- The removable handle of a switchboard consists of an arm and this socket, which goes onto either of two spindles.
- Both spindles end in a hexagon, 17 across flats. Measured from the panel's face, one tip stands 37 in front, inside a boss with a 30 mm bore that projects 40.5. The other lies 3 behind the face, in a 30 mm hole, 180 from the boss.
- The arm is 320 long and must swing past the boss when the handle is on the rear spindle.
- The arm is 7.94 thick. Its round eye, 22.2 across, has two lands whose faces lie 6.6 from the axis. The socket must run free in it by 65°, so that a spring can throw the spindle ahead of the hand.
- The hand pushes with up to 250 N at the arm's end.
- 100 a year, for at least 1,000 operations.

The torque is 250 x 0.32 = 80 N m. I turn the socket from C45 and zinc-plate it.

The rear spindle sets the length. The hexagon is 20 deep, so on that spindle the mouth sits 23 behind the panel's face. With a body of 85 the arm then runs 62 in front of it, 21 clear of the boss. A diameter of 25 passes the 30 mm openings.

The hexagon is 17.2 across flats. It is broached from a 17.5 bore, so the broach cuts only the corners, and the bore goes 5 deeper to take the chips. At the corners 2.6 of wall remains.

The tang is 22 round with two flats, 13 apart. It turns in the eye until the flats meet the lands, which gives the free 65°. It is the weakest section: 80,000 / (0.225 x 17.7 x 13²) = 119 MPa of shear, well within C45.

The tang is 8.1 long, so a clip in the 9 mm groove behind it holds the arm without pinching.

CAD program (build123d, mm):

```python
"""Handle socket. It goes onto either spindle; z = 0 is the arm's shoulder."""

from build123d import *

RIGHT = (1, 0, 0)
FRONT = (0, -1, 0)
UP = (0, 0, 1)
CUT = Mode.SUBTRACT


def stepped(*steps, bore=0, lead=(0, 0)):
    """The profile of a shaft or sleeve from its steps (diameter, from, to); lead: the chamfers of its two ends."""
    (r0, z0), *middle, (r1, z1) = [(d / 2, z) for d, *ends in steps for z in ends]
    first = [(r0 - lead[0], z0), (r0, z0 + lead[0])] if lead[0] else [(r0, z0)]
    last = [(r1, z1 - lead[1]), (r1 - lead[1], z1)] if lead[1] else [(r1, z1)]
    return [(bore / 2, z0), *first, *middle, *last, (bore / 2, z1)]


HANDLE_HEX = 17
TANG_D = 22
TANG_FLATS = 13
TANG_L = 8.1
KEY_L, KEY_HEX, KEY_DEPTH, KEY_PILOT, KEY_PILOT_DEPTH = 85, HANDLE_HEX + 0.2, 20, 17.5, 25
HANDLE_SOCKET = stepped((10.8, -11.5, -TANG_L - 1.15), (9, -TANG_L - 1.15, -TANG_L), (TANG_D, -TANG_L, 0), (25, 0, KEY_L),
                        lead=(0.5, 1))  # DIN 6799 9


def block(x0, x1, y0, y1, z0, z1, mode=Mode.ADD):
    with Locations(((x0 + x1) / 2, (y0 + y1) / 2, (z0 + z1) / 2)):
        Box(abs(x1 - x0), abs(y1 - y0), abs(z1 - z0), mode=mode)


def discs(plane, spots, diameter, amount, mode=Mode.ADD):
    with BuildSketch(plane) as outline:
        with Locations(*spots):
            Circle(diameter / 2)
    extrude(outline.sketch, amount, dir=plane.z_dir, mode=mode)


def hexagon(plane, flats, amount, turn=0, mode=Mode.ADD, corner=0):
    with BuildSketch(plane) as outline:
        RegularPolygon(flats / 2, 6, major_radius=False, rotation=turn)
        if corner:
            fillet(outline.vertices(), corner)
    extrude(outline.sketch, amount, dir=plane.z_dir, mode=mode)


def turned(profile, axis=Axis.Z, at=(0, 0, 0), mode=Mode.ADD):
    """A profile of (radius, length along the axis), revolved about z or y."""
    with BuildSketch(Plane(at, x_dir=RIGHT, z_dir=FRONT if axis == Axis.Z else UP)) as half:
        Polygon(*profile, align=None)
    revolve(half.sketch, Axis(at, axis.direction), mode=mode)


def two_flats(across, z0, z1):
    """Two flats, square to x, on a piece that is turned about z."""
    for s in (-1, 1):
        block(s * across / 2, s * 2 * across, -2 * across, 2 * across, z0, z1, CUT)


mouth = Plane.XY.offset(KEY_L)
with BuildPart() as socket:
    turned(HANDLE_SOCKET)
    two_flats(TANG_FLATS, -TANG_L, 0)
    discs(mouth, [(0, 0)], KEY_PILOT, -KEY_PILOT_DEPTH, CUT)
    hexagon(mouth, KEY_HEX, -KEY_DEPTH, mode=CUT)

result = socket.part
```
